For the suction fan of a robot vacuum we need the wheel that moves the air. The motor turns at 30,000 rpm, anticlockwise seen from the inlet, on a knurled 3 mm shaft that ends 8 mm above the housing's floor. Two screw heads stand 1.6 mm above that floor, 8 mm from the axis. The nearest side wall is 25.9 mm from the axis, and the inlet's collar comes down to 13.3 mm above the floor. The inlet is 24 mm wide. A flat ABS ring, 24 mm inside, 48.6 mm outside and 1.2 mm thick, will close the blades on the inlet side. The fan should reach 3,500 Pa with the inlet blocked, on filtered air, from a 20 W motor. We build 50,000 a year.

Pressure comes from tip speed, so I use nearly all the room: blades to 48.4 mm across, on a back plate of 48.6 mm. At 30,000 rpm the tips run at 76 m/s, and 0.6 x 1.2 x 76² gives about 4,150 Pa. That coefficient is an assumption, to be tested.

Nine blades curve backward, so the motor's load climbs a little less than with straight ones when the inlet is open. It still climbs: the air leaves the tips whirling at about 59 m/s, so 4 litres a second take 1.2 x 0.004 x 76 x 59 = 22 W. The motor's driver must hold it to 20 W there, at a lower speed, and that is to be tested with the inlet open. The blades stand 7.8 mm high on the 1.4 mm plate and have 0.55 degrees of draft. The plate starts 2.3 mm above the floor, 0.7 mm clear of the screw heads. With the ring on, 0.6 mm is left to the collar.

The spinning plate sees about 0.84 x 1,050 x 76² = 5 MPa, well within ABS, which also welds to the ring. A closed wheel can't be moulded in one piece without complex cores, so the blades stay open on top. The hub has a 2.95 mm bore and grips the shaft over 5.7 mm.

The part in CadQuery (millimetres):

```python
"""Impeller. z counts from the ground under the robot; the housing's floor lies at z = 29.5, and the inlet is above."""

import cadquery as cq

IMPELLER_D = 48
IMPELLER_Z = 31.8
VANES = 9
VANE_TOP = 41


def make_impeller():
    plate = IMPELLER_Z + 1.4
    impeller = (
        cq.Workplane("XY", origin=(0, 0, IMPELLER_Z))
        .circle((IMPELLER_D + 0.6) / 2)
        .extrude(plate - IMPELLER_Z)
        .faces(">Z")
        .workplane()
        .circle(7.4 / 2)
        .extrude(38 - plate, taper=6)
        .faces(">Z")
        .workplane()
        .hole(2.95)
    )

    corners = [(10.5, -0.65), (17, -4.65), (20.2, -12.1), (21.3, -11.5), (18, -3.7), (11.2, 0.5)]
    outline = (
        cq.Sketch()
        .polygon(corners + corners[:1])
        .vertices(cq.selectors.NearestToPointSelector((17, -4.65, 0)))
        .fillet(14)
        .reset()
        .vertices(cq.selectors.NearestToPointSelector((18, -3.7, 0)))
        .fillet(15.3)
        .reset()
    )
    vane = (
        cq.Workplane("XY", origin=(0, 0, plate))
        .placeSketch(outline)
        .extrude(VANE_TOP - plate, taper=0.55)
    )
    for k in range(VANES):
        impeller = impeller.union(vane.rotate((0, 0, 0), (0, 0, 1), 360 * k / VANES))
    return impeller


result = make_impeller()
```
